Grit flung by a sweeper's roller must not escape forward under the chamber's front wall, which ends 100 mm above the ground between side walls 614 mm apart. The closure hangs from four M5 screws, 113 mm above the ground and 90 and 270 mm either side of the middle, under a clamp strip 20 mm high centred on them. A separate moving flap, 344 mm wide, shuts the middle and rests against this piece's front. Its clamp, 310 mm wide and reaching to 16 mm below the screws, must pass through. The piece will scrape over bumps and stones. 300 are needed a year.

The piece must bend over stones and stand a constant blast of grit. Natural rubber resists that wear well, and 3 mm is still supple. A flat sheet does the job, so it is cut in one stroke on a steel-rule die.

It is 610 mm wide, 2 mm short of each side wall. It hangs 108 mm below the screws, which leaves 5 mm over flat ground so that it doesn't drag all day.

The middle is cut out 320 mm wide, so the moving flap's clamp passes with 5 mm to spare on each side, and the flap itself laps the rubber by 12 mm. The cut-out stops 10 mm below the screws, level with the clamp strip's edge. A band of rubber therefore joins the two halves, and the flap is fitted as one piece.

The cut-out's corners have a 5 mm radius, since a sharp one would start a tear.

CAD program (FreeCAD, mm):

```python
"""Front flap. The origin is in the middle of the row of screws, 113 above the ground; y is up and z points forward, away from the wall."""

import FreeCAD as App
import Part
from FreeCAD import Vector

SHEET = 3
THROAT_Z, THROAT_SCREW_Z = 100, 113  # a bottle passes under the front wall
GATE_X = 160
SKIRT_Z = 5
STRIP_W = 20
FLAP_SCREWS = (-270, -90, 90, 270)


def pad(u0, u1, v0, v1, r, depth):
    """Extrudes an outline."""
    box = Part.makeBox(u1 - u0, v1 - v0, depth, Vector(u0, v0, 0))
    return box.makeFillet(r, [e for e in box.Edges if e.BoundBox.ZLength > depth / 2])


screws = FLAP_SCREWS
drop = THROAT_SCREW_Z - SKIRT_Z
t = SHEET
overhang = 35
rise = STRIP_W / 2

piece = pad(screws[0] - overhang, screws[-1] + overhang, -drop, rise, 2, t)
holes = [Part.makeCylinder(5.5 / 2, t, Vector(u, 0, 0)) for u in screws]
gap = pad(-GATE_X, GATE_X, -2 * THROAT_Z, -STRIP_W / 2, 5, t)

result = piece.cut(holes).cut(gap).removeSplitter()
Part.show(result)
```
